One a year is needed of the top plate of a six-legged walking robot. It closes the body, carries 0.5 kg of sensors whose mounting changes from lesson to lesson, and has the wiring on its underside.

From the body's centre, x lengthwise:
- It screws to six leg brackets, 96 mm wide. Their outer faces are centred at (0, ±158), facing straight out, and at (±149, ±161), facing 60° off the x axis. Each has two M3 threads, 10 mm inside the face, 43 mm either side of its middle.
- Eight posts have M3 threads at x ±140 and ±162, y ±14.
- Adhesive lead clips, 14 × 10 mm, need flat metal at (0, ±60), (±181, ±60), (105.5, 60) and (±84, 163).
- Each leg loads it with up to 110 N in its plane.

Dry indoor use; keep it light.

Half a kilogram is 5 N, so the legs' in-plane forces and the places for clips and sensors decide the shape. It is laser-cut from 1.5 mm 5052-H32 and stays flat.

I put metal where the leads run: a 32 mm spine down the middle, 21 mm rims at the ends, and a 17 mm bar centred 105.5 mm from the middle. Twelve windows with 6 mm corners take out the rest. The four middle ones, 81 × 72 mm each, save 93 g together.

Since the sensors will change, the bars carry twenty spare 3.4 mm holes. Sixteen form a regular pattern at x ±10 and ±103, y ±10 and ±80, two lie at x ±119 on the centreline, and two are odd ones. An adapter plate can use whichever suit it, but its screws must go in from below, with the nuts on top. Leads run under these bars, one of them right under the hole at (103, 80), and a nut or a screw's end there would cut into it. An M3 button head is 1.65 mm high and passes above that lead, which lies 2.1 mm below the plate. The bracket and post holes are 3.4 mm too, for M3.

The model, in CadQuery:

```python
"""Upper deck."""

from math import cos, radians, sin, tan
import cadquery as cq

CLEAR = {2: 2.4, 3: 3.4}  # clearance holes, ISO 273 medium
SHEET = 1.5
PLATE = 2
DECK_T = SHEET
CORNER_X, CORNER_Y, CORNER_ANGLE = 149, 161, 60  # middle and heading of a corner leg's face
MIDDLE_Y, FACE_W = 158, 99
RIM_END, RIM_LEG, RIB_W, WINDOW_R = 21, 42, 11, 6
SPINE_W, END_BAR_W = 32, 44
BAY_X, BAY_Y, BAY_BAR = 97, 76, 8  # the four middle windows of the upper deck
END_WINDOW_X, SIDE_WINDOW_Y = 114, 88
LOBE_X, LOBE_Y, LOBE_TIP = 54, 137, 48  # where a side window reaches out between two legs
SLOT_L, SLOT_W, SLOT_X = 48, 8, -18
SPARE_X, SPARE_Y, SPARE_END = (10, 103), (10, 80), 119  # spare M3 holes for a payload
SPARE_ODD = [(10, -44), (70, -82)]  # two more, out of that pattern
POST_X = (140, 162)
POST_Y = 14
WALL_W = 96
WALL_SCREW_X, WALL_SCREW_Y = -10, 43
SIDES = (1, -1)
POSTS = [(s * x, t * POST_Y) for x in POST_X for s in SIDES for t in SIDES]
FACES = [(-CORNER_X, -CORNER_Y, CORNER_ANGLE - 180), (0, -MIDDLE_Y, -90), (CORNER_X, -CORNER_Y, -CORNER_ANGLE),
         (CORNER_X, CORNER_Y, CORNER_ANGLE), (0, MIDDLE_Y, 90), (-CORNER_X, CORNER_Y, 180 - CORNER_ANGLE)]


def corner_point(out, across):
    """A point of the deck, from the middle of the corner face at +x, +y."""
    c, s = cos(radians(CORNER_ANGLE)), sin(radians(CORNER_ANGLE))
    return CORNER_X + out * c - across * s, CORNER_Y + out * s + across * c


def rib_at_y(y, side):
    """Where an edge of the corner rib crosses y."""
    x0, y0 = corner_point(0, side * RIB_W / 2)
    return x0 + (y - y0) / tan(radians(CORNER_ANGLE)), y


def rib_at_x(x, side):
    x0, y0 = corner_point(0, side * RIB_W / 2)
    return x, y0 + (x - x0) * tan(radians(CORNER_ANGLE))


def rim_at_x(x):
    """Where the inner edge of the corner leg's rim crosses x."""
    x0, y0 = corner_point(-RIM_LEG, 0)
    return x, y0 - (x - x0) / tan(radians(CORNER_ANGLE))


def all_round(quarter):
    half = quarter + [(-x, y) for x, y in reversed(quarter) if x]
    return half + [(x, -y) for x, y in reversed(half) if y]


def side_window(y):
    return [(RIB_W / 2, y), rib_at_y(y, 1), corner_point(-RIM_LEG, RIB_W / 2), corner_point(-RIM_LEG, LOBE_TIP + RIB_W / 2),
            (LOBE_X, LOBE_Y), (LOBE_X, MIDDLE_Y - RIM_LEG), (RIB_W / 2, MIDDLE_Y - RIM_LEG)]


def end_window(outer_x, rib_foot):
    return [(END_WINDOW_X, END_BAR_W / 2), (outer_x, END_BAR_W / 2), rim_at_x(outer_x), corner_point(-RIM_LEG, -RIB_W / 2), rib_foot]


bay = [(SPINE_W / 2, BAY_BAR / 2), (BAY_X, BAY_BAR / 2), (BAY_X, BAY_Y), (SPINE_W / 2, BAY_Y)]
spare = [(s * x, t * y) for x in SPARE_X for y in SPARE_Y for s in SIDES for t in SIDES] + [(s * SPARE_END, 0) for s in SIDES]
end_x = corner_point(0, -FACE_W / 2)[0]

windows = (
    cq.Workplane("XY")
    .polyline(bay).close()
    .polyline(side_window(SIDE_WINDOW_Y)).close()
    .polyline(end_window(end_x - RIM_END, rib_at_x(END_WINDOW_X, -1))).close()
    .extrude(DECK_T)
    .edges("|Z").fillet(WINDOW_R)
    .mirror("YZ", union=True)
    .mirror("XZ", union=True)
)

# slot and wall screws of one leg, from the middle of its face
leg_holes = (
    cq.Workplane("XY")
    .pushPoints([(SLOT_X, 0)])
    .slot2D(SLOT_L, SLOT_W, 90)
    .extrude(DECK_T)
    .pushPoints([(WALL_SCREW_X, s * WALL_SCREW_Y) for s in SIDES])
    .circle(CLEAR[3] / 2)
    .extrude(DECK_T)
)

deck = (
    cq.Workplane("XY")
    .polyline(all_round([corner_point(0, -FACE_W / 2), corner_point(0, FACE_W / 2), (WALL_W / 2, MIDDLE_Y)]))
    .close()
    .extrude(DECK_T)
    .edges("|Z").fillet(PLATE)
    .cut(windows)
)
for x, y, heading in FACES:
    deck = deck.cut(leg_holes.rotate((0, 0, 0), (0, 0, 1), heading).translate((x, y, 0)))

holes = cq.Workplane("XY").pushPoints(POSTS + spare + SPARE_ODD).circle(CLEAR[3] / 2).extrude(DECK_T)
result = deck.cut(holes)
```
